- Two of these hold the live contacts of an outdoor high-voltage fuse on the ends of a porcelain rod; 6,000 a year.
- Datum: centre of the flat front face that the contacts bolt to.
- Rod: its axis runs upright, 103 mm behind the datum. Soft metal pads on it give a 76 mm diameter, 36 mm high.
- Two M10 studs come forward from a band behind the rod, 39.5 mm either side of centre. Each pulls 7.5 kN, with a washer or spacer at least 20 mm across on the front face. Their roots are flat and sleeved, 22.6 mm high and 7 mm thick; they reach to 77 mm behind the datum, then taper to 13 mm round at 65 mm.
- Contacts: two M6 bolts, 7.5 mm either side of centre. On the lower bracket a steel hinge is also welded to the front.
- When a fall is stopped, a shock of 130 N·m tries to tip the lower bracket on the rod.
- The pads are soft aluminium; keep the pressure on them below about 100 MPa.
- Outdoors, unpainted, for decades.

The studs pull the front face toward the rod, so the part needs a web for the nuts and something stiff between web and rod. A channel does both: a 106 × 32 mm web with two flanges 80 mm deep, in 2.5 mm S355.

The flange ends are cut to a 38 mm radius and form the saddle. It is 60 mm wide across its mouth, so two edges carry 15,000 N / (2 × 60 × 2.5 mm) = 50 MPa on the pads. The shock shifts 130 / 0.0295 = 4.4 kN to one edge, which then sees about 80 MPa.

The studs run between the flanges, which leave 27 mm. Their holes are 11 mm and the contact holes 6.6 mm. The rear corners are cut off beside the saddle.

At 6,000 a year a progressive die pierces, notches, folds and parts it. The 2 mm inside bends call for a cold-forming grade. Hot-dip zinc follows, after any welding.

The model, in build123d:

```python
"""Bracket."""

from build123d import *

NECK_D = 72
SLEEVE_T = 1.5
M6_HOLE = 6.6
M10_HOLE = 11
BAND_T = 4
BAND_R = NECK_D / 2 + SLEEVE_T + BAND_T / 2
REACH, BRACKET_T, BRACKET_H, BRACKET_W, BRACKET_L = 103, 2.5, 32, 106, 80
PAD_T = 2
CONTACT_BOLT_Y = 7.5


def bent(points, thickness, radius):
    """Section of a bent strip; the metal lies left of the line."""
    with BuildSketch() as section:
        with BuildLine():
            FilletPolyline(*points, radius=radius)
            offset(amount=thickness, side=Side.LEFT)
        make_face()
    return section.sketch


h, w = BRACKET_H / 2, BRACKET_W / 2
with BuildPart() as part:
    with BuildSketch(Plane.XZ):
        add(bent([(-BRACKET_L, -h), (0, -h), (0, h), (-BRACKET_L, h)], BRACKET_T, BRACKET_T + 2))
    extrude(amount=w, both=True)
    with BuildSketch() as plan:
        Polygon((0, -w), (0, w), (13 - BRACKET_L, w), (-BRACKET_L, w - 16), (-BRACKET_L, 16 - w),
                (13 - BRACKET_L, -w), align=None)
        with Locations((-REACH, 0)):
            Circle(NECK_D / 2 + PAD_T, mode=Mode.SUBTRACT)  # saddle
        fillet(plan.vertices().filter_by(lambda v: v.X < -1 and abs(v.Y) > 1), 2)
    extrude(amount=h, both=True, mode=Mode.INTERSECT)
    with Locations(Plane.YZ):
        for y, d in (BAND_R, M10_HOLE), (CONTACT_BOLT_Y, M6_HOLE):
            with GridLocations(2 * y, 0, 2, 1):
                Hole(d / 2)

result = part.part
```
